When a socket tower is sunk, the face that people see and lean on is a thin lid, which must carry a 200 N palm and look unbroken. It rests on a hub 80 mm across, with a wall 77 mm across inside at its top and cross ribs 19 mm left and 9 mm right of the axis, and its upper face lies level with the worktop flange, 1.4 mm above the hub. Round it lies a ring of 42.5 mm inner radius, whose left half is a handle that swings up about a shaft 5 mm left of the axis and 4.65 mm below the lid's upper face, and then comes in to 41.4 mm ahead and behind; a fingertip must reach under the handle's lip, which ends 40 mm left of the axis, and the hub's wall follows whatever opening this needs. Yearly need: 50,000.

No screw may show, so the disc is bonded to the hub and ribs. It is moulded in ABS and painted, with the glued faces left bare.

At 83.6 mm across it leaves 0.7 mm to the ring. A full circle would reach 41.5 mm beside the shaft and foul the swinging handle, so two flats 81.4 mm apart cut it back and leave 0.7 mm to the upright handle. The gap is narrowest about half way up, where the handle passes the left ends of the flats with 0.3 mm. The finger notch is 28 mm wide and 19 mm deep, which gives 17 mm clear in front of the lip.

A spigot 1 mm deep centres the disc in the hub with 0.2 mm of play, and is left out in the middle, where ribs and shaft pass. Glued 0.2 mm off centre, the disc keeps only 0.1 mm to the half-raised handle, before paint and the handle's own play, and can be scraped. It must come down to 83 mm across, which turns the 0.3 mm into 0.5 mm and leaves 1 mm to the ring. The plate is 1.4 mm thick, so the ribs and hub have to carry the palm. The notch's edge stands on the hub's wall; the weak place is the plate between the cross ribs, which spans 27 mm. Both need a test at 200 N.

CAD program (FreeCAD, mm):

```python
"""Top disc."""

import FreeCAD as App
import Part
from FreeCAD import Vector

PIVOT_X = 5
HUB_D, HUB_WALL, DISC_D, DISC_T, DISC_FLAT, FINGER_W, FINGER_DEEP = 80, 1.6, 83.6, 1.4, 40.7, 28, 19
HUB_RIBS = 28


def notched(radius, inset, height):
    """A round plate with the finger's notch at its left, both drawn in by inset."""
    r = FINGER_W / 2 + inset
    x = -DISC_D / 2 + FINGER_DEEP + inset - r
    end = Part.Arc(Vector(x, -r, 0), Vector(x + r, 0, 0), Vector(x, r, 0)).toShape()
    sides = Part.makePolygon([
        Vector(x, r, 0), Vector(-DISC_D, r, 0), Vector(-DISC_D, -r, 0), Vector(x, -r, 0),
    ])
    notch = Part.Face(Part.Wire([end] + sides.Edges)).extrude(Vector(0, 0, height))
    # the circle starts at the left, so that its seam falls in the notch
    circle = Part.Face(Part.Wire(Part.makeCircle(radius - inset)))
    circle = circle.rotated(Vector(0, 0, 0), Vector(0, 0, 1), 180)
    return circle.extrude(Vector(0, 0, height)).cut(notch)


disc = notched(DISC_D / 2, 0, DISC_T)
disc = disc.common(
    Part.makeBox(2 * DISC_D, 2 * DISC_FLAT, DISC_T, Vector(-DISC_D, -DISC_FLAT, 0))
)  # flats clear the handle's ends
corners = [e for e in disc.Edges if e.BoundBox.XMax < -38]
disc = disc.makeFillet(1.5, corners)
rim = [e for e in disc.Edges if e.BoundBox.ZMin > DISC_T - 0.1]
disc = disc.makeChamfer(0.3, rim)

# spigot in the hub
gap = HUB_RIBS + 14
spigot = notched(HUB_D / 2, HUB_WALL + 0.1, -1)
spigot = spigot.cut(notched(HUB_D / 2, HUB_WALL + 1.1, -1))
spigot = spigot.cut(Part.makeBox(gap, HUB_D, 1, Vector(-PIVOT_X - gap / 2, -HUB_D / 2, -1)))

result = disc.fuse(spigot)
Part.show(result)
```
